Where the windings of a small rotor turn round the ends of its iron, the 0.62 mm enamelled wire must be kept off the edges and guided as it is wound at speed. The iron is a three-tooth star, 17.8 mm across, with teeth 4.2 mm wide, slot mouths of 2 mm, slot roots of 1.3 mm radius, and on one face three pegs 1.2 mm across and 0.25 mm high at 6 mm radius; the shaft is 2.3 mm and the magnets' bore 18.6 mm. At one end the commutator stands 3.9 mm from the iron and must be timed to the slots by three dogs, 1.2 mm wide, that reach to 2.3 mm from it, while at the other a collar leaves 4.5 mm; both ends should take the same part, 200,000 a year, at 120 °C.

Glass-filled nylon loses about half its stiffness by 120 °C, but the iron backs it against the wire's tension, and it moulds well in thin sections. The plate is a 0.9 mm star that laps 0.3 mm over each slot's edge, except at the mouth, so the wound wire never touches the corner of the iron. At the mouths the plate is open 2.6 mm over the iron's 2 mm, which leaves 0.3 mm of iron bare on each side: the winding machine's guides must cover these corners as the wire goes in.

Over each tooth a half-round crown of 2.4 mm radius turns the wire gently. Horns at the tips stand 2.9 mm high and guide the wire in; at 17.2 mm across they stay inside the rotor's outline. Keys 1 mm deep enter the slot roots and stop the part turning.

A spigot 3.9 mm across keeps wire off the shaft. Its end is 3.3 mm from the iron and has three slots, 1.4 mm wide and 1.6 mm deep, for the commutator's dogs. They leave 0.6 mm free for the stack's length to vary. Small pockets clear the iron's pegs, so the same moulding fits either end.

The model, in build123d:

```python
"""End insulator. z = 0 lies on the stack. It laps over the slots' edges, except at their mouths, and is keyed in their roots. A round crown turns the wire, and horns guide it in."""

import math
from build123d import *

SLIP_D = 2.4  # bore of what slides onto the shaft
POLES = 3
ROTOR_D = 17.8
TOOTH_W, SHOE_ROOT, SHOE_KNEE, SHOE_TIP, SLOT_MOUTH = 4.2, 7.3, (6.7, 4.7), 8.25, 2
SLOT_ROOT_R, SLOT_CORNER_R, SHOE_R, TIP_R = 1.3, 0.8, 6, 0.25
PEG_AT, PEG_D, PEG_H = 6, 1.2, 0.25  # half-sheared pegs that lock the stack
CHEEK_LAP = 0.3
CHEEK_MOUTH = 2.6
SLOT_KEY_T = 0.85
SLOT_KEY_L = 1
WINDOW_INNER, WINDOW_OUTER = 3.1, 7  # radii between which the wire passes the end insulators
CHEEK_T, CHEEK_D, SPIGOT_D, SPIGOT_L, HORN_H, HORN_ARC = 0.9, 17.2, 3.9, 2.4, 2, 50
DOG_W, DOG_L, DOG_PLAY = 1.2, 1.6, 0.1  # dogs that time the commutator to the slots
UP = (Align.CENTER, Align.CENTER, Align.MIN)


def sector(inner, outer, start, end):
    """Part of a ring, between two angles."""
    with BuildSketch() as sketch:
        with BuildLine():
            near = CenterArc((0, 0), inner, start, end - start)
            far = CenterArc((0, 0), outer, start, end - start)
            Line(near @ 0, far @ 0)
            Line(near @ 1, far @ 1)
        make_face()
    return sketch.sketch


def slot_outline():
    """One slot about +x, as (x, y, corner radius), from mouth to mouth."""
    turn = Rot(0, 0, 180 / POLES)
    knee, corner = ((turn * Pos(x, -y)).position for x, y in (SHOE_KNEE, (SHOE_ROOT, TOOTH_W / 2)))
    half = [(ROTOR_D / 2 + 1, SLOT_MOUTH / 2, 0), (math.sqrt(SHOE_TIP**2 - SLOT_MOUTH**2 / 4), SLOT_MOUTH / 2, TIP_R),
            (knee.X, knee.Y, SHOE_R), (corner.X, corner.Y, SLOT_CORNER_R)]
    root = (TOOTH_W / 2 / math.sin(math.pi / POLES), 0, SLOT_ROOT_R)
    return [*half, root, *[(x, -y, r) for x, y, r in reversed(half)]]


def rotor_section(lining=0):
    """The star of the armature, one tooth along +x, with a lining of this thickness in its slots."""
    outline = slot_outline()
    with BuildSketch() as slot:
        with BuildLine():
            FilletPolyline([p[:2] for p in outline], radius=[p[2] for p in outline], close=True)
        make_face()
        if lining:
            offset(amount=-lining)
    with BuildSketch() as star:
        Circle(ROTOR_D / 2)
        with PolarLocations(0, POLES, 180 / POLES):
            add(slot.sketch, mode=Mode.SUBTRACT)
    return star.sketch


crown = TOOTH_W / 2 + CHEEK_LAP
with BuildSketch() as lined:
    add(rotor_section(CHEEK_LAP))
    Circle(CHEEK_D / 2, mode=Mode.INTERSECT)
    with PolarLocations(CHEEK_D / 2, POLES, 180 / POLES):
        Rectangle(CHEEK_D / 2, CHEEK_MOUTH, mode=Mode.SUBTRACT)
with BuildPart() as cheek:
    with BuildSketch():
        Circle(CHEEK_D)
        Circle(WINDOW_OUTER, mode=Mode.SUBTRACT)
        Circle(WINDOW_INNER)
        add(lined.sketch, mode=Mode.INTERSECT)
    extrude(amount=CHEEK_T)
    for k in range(POLES):
        with BuildSketch(Plane.YZ.rotated((0, 0, k * 360 / POLES))):
            Circle(crown)
            Rectangle(2 * crown, crown, align=(Align.CENTER, Align.MIN), mode=Mode.INTERSECT)
        extrude(amount=CHEEK_D / 2 - CHEEK_T / 2)
    with BuildSketch():
        with PolarLocations((TOOTH_W / 2 + SLOT_ROOT_R) / math.sin(math.pi / POLES), POLES, 180 / POLES):
            add(sector(SLOT_ROOT_R - SLOT_KEY_T, SLOT_ROOT_R, 90 + 180 / POLES, 270 - 180 / POLES))
    extrude(amount=SLOT_KEY_L, both=True)
    Cylinder(SPIGOT_D / 2, CHEEK_T + SPIGOT_L, align=UP)
    with BuildSketch():
        with PolarLocations(0, POLES):
            add(sector(CHEEK_D / 2 - CHEEK_T, CHEEK_D / 2, -HORN_ARC / 2, HORN_ARC / 2))
    extrude(amount=CHEEK_T + HORN_H)
    Hole(SLIP_D / 2)
    with BuildSketch(Plane.XY.offset(CHEEK_T + SPIGOT_L)):
        with PolarLocations(SPIGOT_D / 2, POLES, 180 / POLES):
            Rectangle(SPIGOT_D / 2, DOG_W + 2 * DOG_PLAY)
    extrude(amount=-DOG_L, mode=Mode.SUBTRACT)
    with PolarLocations(PEG_AT, POLES):
        Cylinder(PEG_D / 2 + 0.1, 2 * PEG_H, align=UP, mode=Mode.SUBTRACT)

result = cheek.part
```
